- Carries one row of magnets in a low-inertia motor and closes their magnetic circuit.
- Eight magnets, equally spaced: flat backs 11.2 mm wide, 25 mm long, 3.75 mm thick at the middle. Their crowns must lie 20.25 mm from the axis.
- Shaft seat: 22.027 to 22.040 mm. No key.
- Two rows stand end to end. The second must be turned 7.5° against the first, and must keep that angle while both are pressed on.
- Peak torque is 6.5 N m, shared by the two rows, at up to 3,300 rpm and about 120 °C.
- Two per motor, 20,000 a year. One shape for both rows is wanted.

Flat-backed magnets ask for an octagon. With crowns at 20.25 mm and 3.75 mm of magnet, it measures 33 mm across flats. Each flat keeps about 12.8 mm beside its 1 mm corner radii, enough for the 11.2 mm magnet. The length is the magnet's 25 mm.

The outline is constant along the axis, so it can be pressed from iron powder and sintered, with no flats to mill on 20,000 parts. Afterwards the dowel hole is drilled and the bore finished, to 22 H6. The bore is 0.014 to 0.040 mm tight on the shaft, which carries the torque by friction.

One 2.05 mm dowel hole, 4.3 mm deep, sets the angle between rows. It lies 26.25° from a flat's middle. When a second hub is turned over, face to face on the same dowel, its flats land 7.5° away. At 14.2 mm radius the hole keeps 2 mm of metal toward both bore and flat.

The part in FreeCAD (millimetres):

```python
"""Rotor hub."""

import math

import FreeCAD as App
import Part
from FreeCAD import Vector

LEAD_IN = 0.5
HOLE_CHAMFER = 0.3
TEETH = 12
POLES, HUBS, HUB_L, HUB_FLATS, CORE_BORE = 8, 2, 25, 33, 22
SKEW = 360 / math.lcm(TEETH, POLES) / HUBS
DOWEL_R = 14.2
DOWEL_HOLE = 2.05
DOWEL_HOLE_L = 4.3
DOWEL_ANGLE = 180 / POLES + SKEW / 2  # face to face on their dowel, two like hubs stand skewed


def turned(x, y, angle):
    a = math.radians(angle)
    return x * math.cos(a) - y * math.sin(a), x * math.sin(a) + y * math.cos(a)


DOWEL_XY = turned(DOWEL_R, 0, DOWEL_ANGLE)

corner_r = HUB_FLATS / 2 / math.cos(math.pi / POLES)
corners = [Vector(*turned(corner_r, 0, (i + 0.5) * 360 / POLES), 0) for i in range(POLES)]
flats = Part.Face(Part.makePolygon(corners + corners[:1]))
hub = flats.extrude(Vector(0, 0, HUB_L))
hub = hub.makeFillet(1, [e for e in hub.Edges if e.BoundBox.ZLength > HUB_L / 2])

hub = hub.cut(Part.makeCylinder(CORE_BORE / 2, HUB_L + 2, Vector(0, 0, -1)))
bore_edges = [
    e for e in hub.Edges
    if isinstance(e.Curve, Part.Circle) and abs(e.Curve.Radius - CORE_BORE / 2) < 1e-6
]
hub = hub.makeChamfer(LEAD_IN, bore_edges)

hub = hub.cut(Part.makeCylinder(DOWEL_HOLE / 2, DOWEL_HOLE_L, Vector(*DOWEL_XY, HUB_L - DOWEL_HOLE_L)))
hub = hub.cut(Part.makeCone(DOWEL_HOLE / 2, DOWEL_HOLE / 2 + HOLE_CHAMFER, HOLE_CHAMFER,
                            Vector(*DOWEL_XY, HUB_L - HOLE_CHAMFER)))

result = hub
Part.show(result)
```
